- Carries a track pulley of an underwater pool cleaner; in half of its places it also turns a brush roller.
- Datum: inboard face of the inner bearing; plus is outboard.
- Inner bearing: 15 bore, from 0 to 7. Its inner ring is 19 across; beyond that lie parts that stand still.
- Pulley: hub face at 22, then a square socket to 34.5, 9.2 across flats narrowing to 8.9.
- A 4.2 thread-forming screw comes in along the axis from outboard and clamps the pulley. Its tip reaches 11.5 at the deepest.
- Roller: end face at -9.5, bore 15.3 narrowing slightly, 16.5 deep, crossed by a slot 22 long, 4.2 wide and 7.1 deep, with a 1.4 lead-in.
- Peak torque 3.6 N m; 45 N radial at the bearing; 57 rpm.
- Chlorinated water, no grease.
- 40,000 a year.

The axle must join three things on one line and live in pool water, so it is moulded in acetal.

A 17.7 mm shoulder bears on the bearing's inner ring only. The seat is 15.05 mm, a light press that centres. Outboard a 9 mm square drives the pulley, whose hub stops on the step at 22.

Inboard a spigot of 15 mm, tapering, enters the roller. A cross key 20 × 4 mm turns it. At 3.6 N m each wing takes 3,600 / (2 × 8.75) = 206 N on the 9 mm² or so that its rounded edges and the slot's lead-in leave, or 23 MPa. The key starts 0.8 mm from the bearing, so it cannot rub the outer ring.

A tapered hole from the inboard end leaves walls of 2 to 4 mm, which keeps sink marks off the bearing seat. It ends at 19.5, and the screw's pilot hole breaks into it, so a long screw's tip runs free. The mould parts behind the key, and both ends draft away from there.

CAD program (FreeCAD, mm):

```python
"""Axle. Its head bears on the inner bearing and keys into a roller.

z points outboard; the brief's datum, the inboard face of the inner bearing, lies at z = -7.
"""

from math import radians, tan
import FreeCAD as App
import Part
from FreeCAD import Vector

WALL, DRAFT = 2.5, 0.7
PILOT = {2.9: 2.3, 3.5: 2.8, 4.2: 3.3}  # cored holes for thread-forming screws
PRESS = 0.095  # half of it is added to the seat's diameter; it only centres: the shoulder holds along the axis
TRACK_W = 22
TRACK_IN = 5
GROOVE_OUT = TRACK_IN + TRACK_W + 0.5
PULLEY_BEARING = (15, 28, 7)
INNER_BEARING = -7
OUTER_BEARING = 15
AXLE_SQUARE, AXLE_HEAD, AXLE_KEY = 9, -16.2, 4
SPIGOT_D = 15


def rect(length, width, z, radius=0):
    """A centred rectangular wire at height z; radius rounds its corners."""
    x, y = length / 2, width / 2
    if not radius:
        return Part.makePolygon([Vector(-x, -y, z), Vector(x, -y, z), Vector(x, y, z), Vector(-x, y, z), Vector(-x, -y, z)])
    cx, cy = x - radius, y - radius
    up = Vector(0, 0, 1)
    return Part.Wire([
        Part.makeLine(Vector(-cx, -y, z), Vector(cx, -y, z)),
        Part.makeCircle(radius, Vector(cx, -cy, z), up, 270, 360),
        Part.makeLine(Vector(x, -cy, z), Vector(x, cy, z)),
        Part.makeCircle(radius, Vector(cx, cy, z), up, 0, 90),
        Part.makeLine(Vector(cx, y, z), Vector(-cx, y, z)),
        Part.makeCircle(radius, Vector(-cx, cy, z), up, 90, 180),
        Part.makeLine(Vector(-x, cy, z), Vector(-x, -cy, z)),
        Part.makeCircle(radius, Vector(-cx, -cy, z), up, 180, 270),
    ])


def drafted(length, width, z0, z1, radius=0, edge=0):
    """The rectangle at z0, drawn in by the draft on its way to z1; edge rounds the far end."""
    inset = abs(z1 - z0) * tan(radians(DRAFT))
    far = rect(length - 2 * inset, width - 2 * inset, z1, radius - inset if radius else 0)
    solid = Part.makeLoft([rect(length, width, z0, radius), far], True, True)
    if edge:
        solid = solid.makeFillet(edge, [e for e in solid.Edges if abs(e.CenterOfMass.z - z1) < 1e-4])
    return solid


def turned(*profile):
    """A profile of (radius, z) revolved about z."""
    points = [Vector(r, 0, z) for r, z in profile]
    face = Part.Face(Part.makePolygon(points + points[:1]))
    return face.revolve(Vector(0, 0, 0), Vector(0, 0, 1), 360)


def stud(d, z0, z1, draft=DRAFT):
    """A drafted round from its root at z0 to its tip at z1, where it is d across."""
    return Part.makeCone(d / 2 + (z1 - z0) * tan(radians(draft)), d / 2, z1 - z0, Vector(0, 0, z0))


def pilot(screw, mouth, end):
    """A cored hole for a thread-forming screw."""
    radius = PILOT[screw] / 2 + 0.05
    depth = mouth - end
    return Part.makeCone(radius - depth * tan(radians(0.6)), radius, depth, Vector(0, 0, end))


bore, seat, width = PULLEY_BEARING[0] + PRESS / 2, INNER_BEARING, PULLEY_BEARING[2]
axle = turned((0, -29), (SPIGOT_D / 2 - 0.8, -29), (SPIGOT_D / 2 - 0.15, -28), (SPIGOT_D / 2, AXLE_HEAD), (8.75, AXLE_HEAD), (8.85, seat),
              (bore / 2, seat), (bore / 2, seat + width), (7.2, seat + width + 0.6), (6.95, OUTER_BEARING), (0, OUTER_BEARING))
axle = axle.fuse(drafted(AXLE_SQUARE, AXLE_SQUARE, OUTER_BEARING, GROOVE_OUT - 0.5, radius=2))
axle = axle.fuse(drafted(20, AXLE_KEY, seat - 0.8, -23, edge=1.2)).removeSplitter()
axle = axle.cut(stud(9.6, -29, OUTER_BEARING - WALL))
axle = axle.cut(pilot(4.2, GROOVE_OUT, OUTER_BEARING - WALL))

result = axle.removeSplitter()
Part.show(result)
```
